This part carries the battery and lift controller at the foot of a trainer's column, and is the rear half of their housing. Datum: middle of its lower edge, on the face against the column.

- Column, 163 mm wide: M4 threads at (±65, 195), (±65, 250) and (±24, 250); cables come through at (0, 242), in a slit grommet of 23 mm bore that takes a 26 mm hole.
- Battery, 2.3 kg: M4 at (±150, 53) and (±150, 163).
- Controller, 0.2 kg: M4 at (88, 222) and (156, 222).
- A rocker switch (19.2 × 12.9 mm cut-out) and an 8 mm charging socket must be reached from behind, beside the column.
- Front cover: a channel open above and below, 332 mm wide and 48 mm deep inside, with bends of 2 mm inside radius, lowered on from above and held by M4 screws at (0, 20) and (0, 200).

Height available: 300 mm. Indoors, with jolts from door sills. 60 a year.

The cover brings the front and both sides, so this piece needs only a back, a top and a bottom. That is one channel with two bends, without corner seams. I laser-cut it from 2 mm 5052, which takes a tight bend and holds clinch nuts.

It is 330 mm wide, 1 mm a side inside the cover, and 266 mm high. The flanges reach 47.7 mm forward and stop 0.3 mm short of the cover's face. Their four front corners are rounded to 3 mm, which keeps them over 0.8 mm from the cover's bends. Square corners would clear these by only 0.03 mm, which the paint takes up.

The battery and controller can only be screwed on from the front, so their six holes take M4 clinch nuts. Two 7.1 mm holes on the centreline hold standoffs for the cover's screws. The six holes for the column are plain.

The switch and socket sit 120 mm left of centre, at heights 236 and 205, clear of the column's edge at 81 mm. Edges are broken with a deburring tool on the flat blank, before bending and painting, but not at the eight holes for clinch nuts and standoffs, which need the metal at their rims to hold.

CAD program (OpenSCAD, mm):

```openscad
// Box back.

$fn = 96;

SIDES = [-1, 1];
BASE_TOP = 210;
FOOT_T = 8;
FRONT_Y = 65;
BOX_LEAD_Z = 136;
BOX_LEAD_D = 26;
BOX_Z = 112;
BOX_W = 336;
BOX_H = 266;
BOX_D = 50;
BOX_T = 2;
BOX_POSTS = [20, 200];
BOX_SCREWS = [for (s = SIDES, z = [195, 250]) [s * FRONT_Y, z]];
STRIP_SCREWS = [for (s = SIDES) [s * 24, 250]];  // the column's front sheet has a slot on either side of these two, which hold the lower end of the strip between the slots
BATTERY_Z = 108;
BATTERY_SCREWS = [for (s = SIDES, z = [-55, 55]) [s * 150, BATTERY_Z + z]];
CONTROL_Y = 122;
CONTROL_Z = 222;
CONTROL_PITCH = 68;
SWITCH_Z = 236;
JACK_Z = 205;
SWITCH_Y = -120;
CLEARANCE_M4 = 4.5;
CLINCH_HOLE_M4 = 5.4;
STANDOFF_D = 7.1;
CONTROL_SCREWS = [for (s = SIDES) [CONTROL_Y + s * CONTROL_PITCH / 2, CONTROL_Z]];

BEND_R = 1.5 * BOX_T;  // at the middle of the sheet
FLANGE_X = BOX_T + 0.3 - BOX_D;
HALF_W = BOX_W / 2 - BOX_T - 1;
CORNER_R = 3;
eps = 0.1;

// Holes through the back, at [y, z] points.
module holes(points, d) {
    for (p = points)
        translate([eps, p[0], p[1]])
            rotate([0, -90, 0])
                cylinder(d = d, h = BOX_T + 2 * eps);
}

// The area inside the bends, shrunk to the bend centres.
module bend_core() {
    inset = BEND_R + BOX_T / 2;
    translate([-2 * BOX_D, inset])
        square([2 * BOX_D - inset, BOX_H - 2 * inset]);
}

module bent_sheet() {
    rotate([90, 0, 0])
        linear_extrude(2 * HALF_W + 2, center = true)
            difference() {
                offset(r = BEND_R + BOX_T / 2) bend_core();
                offset(r = BEND_R - BOX_T / 2) bend_core();
            }
}

// Outline from above, with the free corners of the flanges rounded.
module flange_outline() {
    hull() {
        for (s = SIDES)
            translate([FLANGE_X + CORNER_R, s * (HALF_W - CORNER_R)])
                circle(CORNER_R);
        translate([-BOX_T, -HALF_W])
            square([BOX_T + 1, 2 * HALF_W]);
    }
}

difference() {
    intersection() {
        bent_sheet();
        translate([0, 0, -1])
            linear_extrude(BOX_H + 2)
                flange_outline();  // clear of the bends in the front cover
    }
    holes(concat(BOX_SCREWS, STRIP_SCREWS), CLEARANCE_M4);
    holes(concat(BATTERY_SCREWS, CONTROL_SCREWS), CLINCH_HOLE_M4);
    holes([for (z = BOX_POSTS) [0, z]], STANDOFF_D);
    holes([[0, BOX_LEAD_Z + BASE_TOP + FOOT_T - BOX_Z]], BOX_LEAD_D);
    holes([[SWITCH_Y, JACK_Z]], 8.2);
    translate([-BOX_T - eps, SWITCH_Y - 9.6, SWITCH_Z - 6.45])
        cube([BOX_T + 2 * eps, 2 * 9.6, 2 * 6.45]);
}
```
